One half of a robot's side wall is yours. The same piece serves the front half of one side and the rear half of the other, so it must suit both. Its inner face is the datum plane; x runs from mid-length, heights from the floor.

It closes the side from x = 0 to the end wall at 172 mm, and from the floor to a deck edge 120 mm up. Screw points behind it are at (12, 25), (166, 44) and (60, 110).

A bearing block 28 mm wide passes through at x = 125, up to height 32. At x = 74 a swinging bar 7.4 mm thick rises to about 2 mm. Cables with fitted plugs leave at x = 45 in front and x = 100 at the rear, height 27, through slit grommets for a 14 mm hole with a 10 mm neck in a 2.4 mm panel. The unused outlet should let fan air out.

Outside, a moving pin passes 11.8 mm from the datum. Nothing but a hand loads the panel. Ten a year.

Since one shape must fit either end, it carries every opening for both. Cable holes of 14 mm sit at x = 45 and 100, each with a 10 mm slot down to the lower edge, so a lead goes in sideways with its plug on. The hole without a grommet becomes the air outlet.

The panel is 2.4 mm thick, which is the grommet's size, and 170.4 × 118 mm. A notch 30 mm wide and 33 high clears the bearing block by 1 mm. Another, 18 wide and 8 high, lets the bar swing up. Three 3.4 mm holes take the screws.

Between the cable slot at x = 100 and the bearing notch hangs a strip 5 mm wide, which the 14 mm hole narrows to 3 mm. If it reached the lower edge, a thumb that presses its end with 10 N would bend this neck with 10 × 27 = 270 N mm, which gives 94 MPa, and PETG breaks at about 50 MPa. So the strip ends at height 18, and below that the slot and the notch are one opening. The lever is then 9 mm and the stress in the neck 31 MPa. It peaks 2 mm higher, where the strip is 3.3 mm wide, at 10 × 11 / (3.3 × 2.4² / 6) = 35 MPa. The hole still holds its grommet.

PETG from a filament printer is enough for a cover, and ten a year need no mould. It prints lying on its flat inner face. A raised band with sloping sides, 6 mm high, and a ledge along the lower half then grow upward and stiffen the sheet. The ledge reaches 11.4 mm from the datum, only 0.4 mm short of the moving pin, so that gap has to be checked on the first build.

CAD program (FreeCAD, mm):

```python
"""Side panel right hand. Half a side, lying on its inner face: x runs from the middle of the body, y is up from the floor."""

import math

import FreeCAD as App
import Part
from FreeCAD import Vector

WHEEL_STEP = 250
PIVOT_X = WHEEL_STEP / 2
PIVOT_Z = 178
BLOCK_W = 28
BLOCK_H = 36
LINK_X = -74
BAR_NOTCH_W = 18
FLOOR_Z = PIVOT_Z - BLOCK_H / 2
SEAM = 0.2
PANEL_T = 2.4
PANEL_L = 170.5
PANEL_TOP = 278
PANEL_BAND = 6
PANEL_SCREWS = ((12, 185), (166, 204), (60, 270))
GROMMETS_X, GROMMET_Z, GROMMET_D, GROMMET_NECK = (45, 100), 187, 14, 10
M3_CLEAR = 3.4
UP = Vector(0, 0, 1)


def prism(points, along):
    return Part.Face(Part.makePolygon(points + points[:1])).extrude(along)


def block(x, y, z):
    return Part.makeBox(x[1] - x[0], y[1] - y[0], z[1] - z[0], Vector(x[0], y[0], z[0]))


def holes(d, places, depth):
    return [Part.makeCylinder(d / 2, depth, at) for at in places]


def bevel_section(at, lean):
    """The triangle that a sloping side takes off the band, upright at a corner; lean is its width along y."""
    points = [at, at + UP * PANEL_BAND, at + Vector(0, lean, PANEL_BAND)]
    return Part.Face(Part.makePolygon(points + points[:1]))


top, ear = PANEL_TOP - FLOOR_Z, BLOCK_W / 2 + 1
sill = BLOCK_H + 1.5

# band with sides sloping at 20 degrees, rounded about its inward corner
corners = [(-10, 73), (101, 73), (190, 126), (150, 130), (99, 103), (-10, 103)]
band = prism([Vector(x, y, PANEL_T) for x, y in corners], UP * PANEL_BAND)
lean = PANEL_BAND * math.tan(math.radians(20))

low = Vector(101, 73, PANEL_T)
section = bevel_section(low, lean)
bend = math.degrees(math.atan2(126 - 73, 190 - 101))
bevels = [
    section.extrude(Vector(-111, 0, 0)),
    section.rotated(low, UP, bend).extrude(Vector(89, 53, 0)),
]

high = Vector(99, 103, PANEL_T)
section = bevel_section(high, -lean)
bend = math.degrees(math.atan2(130 - 103, 150 - 99))
bevels += [
    section.extrude(Vector(-109, 0, 0)),
    section.revolve(high, UP, bend),
    section.rotated(high, UP, bend).extrude(Vector(51, 27, 0)),
]
for bevel in bevels:
    band = band.cut(bevel)
band = band.common(block((SEAM / 2, PANEL_L), (0, top), (0, PANEL_T + PANEL_BAND)))

plate = block((SEAM / 2, PANEL_L), (0, top), (0, PANEL_T))

profile = [(sill, 0), (sill, PANEL_T + 9), (sill + 1.5, PANEL_T + 9), (sill + 5, PANEL_T), (sill + 16, PANEL_T), (sill + 16, 0)]
ledge = prism([Vector(SEAM / 2, y, z) for y, z in profile], Vector(104, 0, 0))
root = [
    e for e in ledge.Edges
    if abs(e.CenterOfMass.y - (sill + 5)) < 0.01 and abs(e.CenterOfMass.z - PANEL_T) < 0.01
]
ledge = ledge.makeFillet(9, root)

panel = plate.fuse(band).fuse(ledge).removeSplitter()

cuts = [
    block((PIVOT_X - ear, PIVOT_X + ear), (0, PIVOT_Z - FLOOR_Z + ear), (0, PANEL_T)),  # notches for the bearing block and the swinging bar
    block((-LINK_X - BAR_NOTCH_W / 2, -LINK_X + BAR_NOTCH_W / 2), (0, 8), (0, PANEL_T)),
    block((GROMMETS_X[1], PIVOT_X), (0, 18), (0, PANEL_T)),  # shortens the strip between cable slot and notch, which a thumb would break off
]
for x in GROMMETS_X:  # open below, so that the leads' plugs pass; the hole without a grommet lets the fan's air out
    cuts.append(block((x - GROMMET_NECK / 2, x + GROMMET_NECK / 2), (0, GROMMET_Z - FLOOR_Z), (0, PANEL_T)))
cuts += holes(GROMMET_D, [Vector(x, GROMMET_Z - FLOOR_Z, 0) for x in GROMMETS_X], PANEL_T)
cuts += holes(M3_CLEAR, [Vector(x, z - FLOOR_Z, 0) for x, z in PANEL_SCREWS], PANEL_T)
for tool in cuts:
    panel = panel.cut(tool)

result = panel.removeSplitter()
Part.show(result)
```
